One wheel of a sideways-driving robot car has ten free rollers held between two end plates. Design one plate to serve at both ends. Origin on the axle at the plate's outer face, z outwards; the two outer faces are 32 mm apart.

Roller axes pass 31 mm from the axle, 36 degrees apart, leaning 45 degrees: the one on +x leans towards +y as it nears this face. Each roller turns on a tube 31.8 long and 2.8 across, clamped at both ends by an M2 screw. Rollers are 13 mm thick in the middle. The spacer has a 30 mm shoulder and a 15 mm spigot, whose rim is rolled outwards over the plate by 0.75. Three M2.5 screws lie on a circle of 23; round the one on +x, a 3.5 mm spring pin fixes the plate's angle. The floor is at radius 37.5, so stay within 36.5. One roller may carry 25 N, and drive torque peaks at 0.21 N m. 6,000 a year.

Every roller needs a face square to its axis at each end. Ten arms are slit free of the disc and their ends bent by 45 degrees to give those faces, so the whole plate is one piece of sheet. At 6,000 a year a press tool pays. The sheet is 1.5 mm 5052-H32, soft enough for an inside bend radius equal to its thickness.

The arms are 8 mm wide, and the tabs end in a radius of 2.6 round a 2.1 mm hole. They reach 35.9 mm from the axle, 1.6 clear of the floor. The slits cost strength at the arms' necks: I estimate 145 MPa at full load and peak torque, against a yield of 193, and that needs a test.

The bore is 15.1 mm with a 90 degree countersink 0.75 wide, which takes the spacer's rolled rim flush. Two screw holes are 2.9; the one on +x is 3.5 for the pin, so the plate fits at one angle only.

CAD program (CadQuery, mm):

```python
"""Right-hand plate."""

from math import acos, atan2, cos, hypot, radians, sin, tan
import cadquery as cq

SHEET = 1.5
M25_CLEAR = 2.9
WHEEL_W = 32
ROLLERS = 10
ROLLER_ANGLE = 45
ROLLER_PCR = 31
TAB_SPAN, TAB_END_R, TAB_HOLE = 34.8, 2.6, 2.1  # span over both tabs of a roller; tabs and nuts clear the floor by 1.6
ARM_IN, ARM_OUT, ARM_HEEL, SLIT_W, SLIT_END = 25.5, 33.5, 3.5, 1.7, 4.2
SPIGOT_D = 15
RIM = 0.75
HUB_PCD = 23
HUB_SCREWS = (0, 120, 240)
DOWEL_D = 3.5


def turn(p, angle):
    a = radians(angle)
    return p[0] * cos(a) - p[1] * sin(a), p[0] * sin(a) + p[1] * cos(a)


def make_right_hand_plate():
    """z = 0 is the outer face; the ten tabs turn down. Both plates of a wheel are alike. Only the hole on +x takes the spring pin."""
    lean, pitch = radians(ROLLER_ANGLE), 360 / ROLLERS
    eye = cq.Vector(ROLLER_PCR, TAB_SPAN / 2 * sin(lean), TAB_SPAN / 2 * cos(lean) - WHEEL_W / 2)
    setback = 2 * SHEET * tan(lean / 2)
    root, tab_l = eye.y + eye.z / tan(lean) - setback, -eye.z / sin(lean) - setback
    arm = [(ARM_OUT, ARM_HEEL), (ARM_OUT, root), (ARM_IN, root), (ARM_IN, SLIT_END),
           (ARM_IN - SLIT_W / 2, SLIT_END - SLIT_W / 2), (ARM_IN - SLIT_W, SLIT_END)]

    bend = (
        cq.Workplane("XZ", origin=(0, root, 0))
        .moveTo((ARM_IN + ARM_OUT) / 2, -SHEET / 2)
        .rect(ARM_OUT - ARM_IN, SHEET)
        .revolve(ROLLER_ANGLE, (0, -2 * SHEET), (-1, -2 * SHEET))
    )
    inner, outer = (ARM_IN - ROLLER_PCR, -tab_l), (ARM_OUT - ROLLER_PCR, -tab_l)
    touch = []
    for (x, y), way in ((outer, 1), (inner, -1)):
        a = atan2(y, x) + way * acos(TAB_END_R / hypot(x, y))
        touch.append((TAB_END_R * cos(a), TAB_END_R * sin(a)))
    flat = (
        cq.Workplane(cq.Plane(origin=eye, xDir=(1, 0, 0), normal=(0, sin(lean), cos(lean))))
        .moveTo(*touch[1])
        .lineTo(*inner)
        .lineTo(*outer)
        .lineTo(*touch[0])
        .threePointArc((0, TAB_END_R), touch[1])
        .close()
        .moveTo(0, 0)
        .circle(TAB_HOLE / 2)
        .extrude(-SHEET)
    )
    tab = bend.union(flat)

    outline = cq.Workplane("XY").moveTo(*turn(arm[-1], -pitch))
    for k in range(ROLLERS):
        points = [turn(p, k * pitch) for p in arm]
        for p in points[:4]:
            outline = outline.lineTo(*p)
        outline = outline.threePointArc(*points[4:])
    plate = (
        outline.close()
        .extrude(-SHEET)
        .polarArray(HUB_PCD / 2, 0, 360, len(HUB_SCREWS))
        .hole(M25_CLEAR)
        .pushPoints([(HUB_PCD / 2, 0)])  # the pin lines it down to the size of the other two
        .hole(DOWEL_D)
        .pushPoints([(0, 0)])
        .cskHole(SPIGOT_D + 0.1, SPIGOT_D + 0.1 + 2 * RIM, 90)
    )
    for k in range(ROLLERS):
        plate = plate.union(tab.rotate((0, 0, 0), (0, 0, 1), k * pitch))
    return plate


result = make_right_hand_plate()
```
